People on foot share the aisles with a low driverless vehicle, so the bevel round its nose must carry a light, reflective marking that turns the corners without a break. The bevel is a painted steel face, 26 mm wide, falling outward at 50 degrees from the nose lid's plane. Along its upper corner line it runs 120 mm straight across the front, turns through a quarter circle of 98 mm radius at each end, and continues 65 mm back along each side. That upper corner is a weld ground round, so nothing will stick there. The marking meets only light knocks and wiping in dry halls, and 150 vehicles a year need one each.

Self-adhesive reflective PET film, 0.5 mm thick, needs no holes in the painted rim and can be replaced when scuffed.

The bevel is flat along the front and sides, but each corner is a quarter of a cone. A straight tape would crease there. A cone unrolls into a flat arc, so the band is cut as one curved strip that lies down without folds, and warming helps it round the corners. One piece also leaves no joint at the corners, where knocks would lift an end.

The band is 24.2 mm wide. Its lower edge follows the foot of the bevel, and its upper edge stops 1.9 mm short of the corner line, clear of the rounded weld.

CAD program (CadQuery, mm):

```python
"""Nose band, as it lies on the bevel. z = 0 is the nose lid's plane; y runs back up its slope, and the bevel's front corner line is at y = -333."""

import math
import cadquery as cq


def sin(degrees):
    return math.sin(math.radians(degrees))


def cos(degrees):
    return math.cos(math.radians(degrees))


def tan(degrees):
    return math.tan(math.radians(degrees))


def polar(radius, angle, centre=(0, 0)):
    return centre[0] + radius * cos(angle), centre[1] + radius * sin(angle)


WIDTH = 350
SKIN = 2
FILM = 0.5
HALF = WIDTH / 2
SHOULDER = 50
SHOULDER_H = 20
TOP_HALF = HALF - SHOULDER_H / tan(SHOULDER)
NOSE_FRONT, NOSE_REAR, NOSE_DECK_R = -333, -170, 98
NOSE_CORNER = (TOP_HALF - NOSE_DECK_R, NOSE_FRONT + NOSE_DECK_R)

SETBACK = 2 * SKIN * tan(SHOULDER / 2)
RIM_FOOT, BAND_TOP = (NOSE_DECK_R + HALF - TOP_HALF, -SHOULDER_H), polar(SETBACK, -SHOULDER, (NOSE_DECK_R, 0))
NOSE_BAND_SECTION = [
    BAND_TOP,
    RIM_FOOT,
    polar(FILM, 90 - SHOULDER, RIM_FOOT),
    polar(FILM, 90 - SHOULDER, BAND_TOP),
]

x, y = NOSE_CORNER
front = (
    cq.Workplane("YZ", origin=(-x, 0, 0))
    .polyline([(y - r, z) for r, z in NOSE_BAND_SECTION])
    .close()
    .extrude(2 * x)
)
corner = (
    cq.Workplane("XZ", origin=(x, y, 0))
    .polyline(NOSE_BAND_SECTION)
    .close()
    .revolve(90, (0, 0), (0, -1))
)
leg = (
    cq.Workplane("XZ", origin=(x, y, 0))
    .polyline(NOSE_BAND_SECTION)
    .close()
    .extrude(y - NOSE_REAR)
)
left = corner.union(leg)

result = front.union(left).union(left.mirror("YZ"))
```
